The spring balancer of a heavy robot pulls on its lower arm through this pin, with up to 23.6 kN. The pull changes with every move, on three shifts.

Measured along the pin from the outer end of the stack that it holds:
- 0 to 45: steel sleeve, bore Ø40.06
- 45 to 73: inner ring of the rod's bearing, bore Ø40
- 73 to 118: a second sleeve like the first

The sleeves sit in two lugs of the arm, at 2 to 31 and 87 to 114. The stack must be clamped endwise, so that the ring can't creep, but the lugs must not be drawn together. The pin goes in and out from the 0 end. At the far end there is room only for a hand and a key. One per robot, 400 a year.

Between the lugs' centres the span is 84 mm. Taken as a point load, 23.6 kN × 84 / 4 = 496 N m, and on Ø40 that bends the pin to 79 MPa. Tempered 42CrMo4 bears this with plenty in hand, so the bearing's bore sets the diameter.

The pin is turned from bar to Ø39.99 and slides into the ring. A head of Ø76 × 6 bears on the first sleeve. Under the head the pin is 115 long, 3 short of the stack, so a washer and an M12 screw in its end pull on the second sleeve and not on the pin. The clamping force runs through sleeves and ring and leaves the lugs alone. The thread is 24 deep.

The last 6 mm taper to Ø36, to find the way through the bearing.

CAD program (build123d, mm):

```python
"""Crank pin. z = 0 is the outer face of its head; the stack's outer end, the brief's 0, lies at z = 6."""

import math
from typing import NamedTuple
from build123d import *

class Holes(NamedTuple):
    """Like holes in a face that looks along way. kind: drill, ream, pin (reamed to its floor) or tap;
    head: a counterbore (across, deep); flat: a flat-bottomed drill, where the wall has no room for a point."""
    name: str
    way: str
    level: float
    spots: list
    d: float
    depth: float
    kind: str = "drill"
    head: tuple = ()
    flat: bool = False


class Seat(NamedTuple):
    """A bored seat from its mouth at level down to floor; opening is the hole that the floor already has."""
    name: str
    way: str
    level: float
    floor: float
    d: float
    opening: float = 0
    at: tuple = (0, 0)
    lead: float = 0.5
    island: bool = False  # something stands inside the opening
    ground: bool = False
    slope: float = 45  # of the lead-in, against the axis


class Turned(NamedTuple):
    """Steps (diameter, up to z) or tapers (diameter, diameter, up to z) from z = 0, outside and inside."""
    outside: list
    inside: list = ()


PITCH = {4: 0.7, 5: 0.8, 6: 1, 8: 1.25, 10: 1.5, 12: 1.75, 16: 2, 20: 2.5}
EDGE = 0.5  # chamfer on turned edges
BEARING_FIT = 0.01
BALANCER_X = 186
SPACER_LENGTH = 45
EYE_BEARING = (40, 80, 28)
PIN_STACK = [BALANCER_X + side * (EYE_BEARING[2] / 2 + SPACER_LENGTH) for side in (-1, 1)]
CRANK_PIN = Turned([(76, 6), (40 - BEARING_FIT, PIN_STACK[1] - PIN_STACK[0] - 3), (40 - BEARING_FIT, 36, PIN_STACK[1] - PIN_STACK[0] + 3)])
CRANK_PIN_TAP = Holes("end screw", "+z", CRANK_PIN.outside[-1][-1], [(0, 0)], 12, 24, "tap")
ADD = Mode.ADD
CUT = Mode.SUBTRACT
DRILL_POINT = 0.3  # of the diameter, at 118 degrees


def point(axis, level, at=(0, 0)):
    place = list(at)
    place.insert("xyz".index(axis[-1]), level)
    return Vector(place)


def unit(way):
    return point(way, -1 if way[0] == "-" else 1)


def stand(way, level=0, at=(0, 0), turn=0):
    """The place of a round piece whose own z looks along way."""
    return Plane(point(way, level, at), x_dir=point(way, 0, (1, 0)), z_dir=unit(way)).location * Rot(Z=turn)


def revolved(profile, angle=360):
    """A profile of (radius, z) turned about z."""
    return Solid.revolve(Face(Wire.make_polygon([(r, 0, z) for r, z in profile])), angle, Axis.Z)


def spun(axis, profile, at=(0, 0), mode=ADD):
    """A profile of (radius, level) turned about the axis."""
    return add(stand(axis, 0, at) * revolved(profile), mode=mode)


def drilled(holes):
    """Diameter and depth of the drill that comes first."""
    if holes.kind == "tap":
        return round(holes.d - PITCH[holes.d] + 0.01, 1), holes.depth + (2 if holes.flat else 3) * PITCH[holes.d]
    d = holes.d - 0.3
    return {"ream": (d, holes.depth + 2), "pin": (d, holes.depth - DRILL_POINT * d), "drill": (holes.d, holes.depth)}[holes.kind]


def machine(*cuts):
    """Takes seats and holes out of the piece."""
    for cut in cuts:
        if isinstance(cut, Seat):
            r, depth = cut.d / 2, abs(cut.level - cut.floor)
            mouth = [(r + cut.lead, 0), (r, -cut.lead / math.tan(math.radians(cut.slope)))] if cut.lead else [(r, 0)]
            inner = (cut.opening / 2 - 1) * cut.island
            add(stand(cut.way, cut.level, cut.at) * revolved([(inner, 0), *mouth, (r, -depth), (inner, -depth)]), mode=CUT)
        elif isinstance(cut, Holes) and cut.kind == "pin":
            machine(*[Seat(cut.name, cut.way, cut.level, cut.level + cut.depth, cut.d, at=at, lead=0) for at in cut.spots])
        elif isinstance(cut, Holes):
            d, depth = drilled(cut)
            steps = [step for step in (cut.head, cut.kind != "drill" and (cut.d, cut.depth), d and (d, depth)) if step]
            profile = [(0, 0)]
            for across, deep in steps:
                profile += [(across / 2, profile[-1][1]), (across / 2, -deep)]
            tool = revolved([*profile, (0, profile[-1][1] - DRILL_POINT * d * (not cut.flat))])
            add([stand(cut.way, cut.level, at) * tool for at in cut.spots], mode=CUT)


def contour(steps, bore=False):
    """The (radius, z) line of a turned outside or bore, with its edges chamfered."""
    sign, line, z = -1 if bore else 1, [], 0
    for k, step in enumerate(steps):
        first, last, end = step[0] / 2, step[-2] / 2, step[-1]
        before = sign * (first - steps[k - 1][-2] / 2) if k else EDGE
        after = sign * (last - steps[k + 1][0] / 2) if k + 1 < len(steps) else EDGE
        a, b = (min(EDGE, max(rise, 0)) if first == last > 0 else 0 for rise in (before, after))
        line += [(first - sign * a, z), (first, z + a), (last, end - b), (last - sign * b, end)]
        z = end
    return [p for k, p in enumerate(line) if not k or math.dist(p, line[k - 1]) > 1e-6]


def turn(shape):
    outside = contour(shape.outside)
    inside = contour(shape.inside or [(0, outside[-1][1])], bore=True)
    return spun("z", outside + inside[::-1])


def turned_piece(shape, *cuts):
    with BuildPart() as piece:
        turn(shape)
        machine(*cuts)
    return piece.part


result = turned_piece(CRANK_PIN, CRANK_PIN_TAP)
```
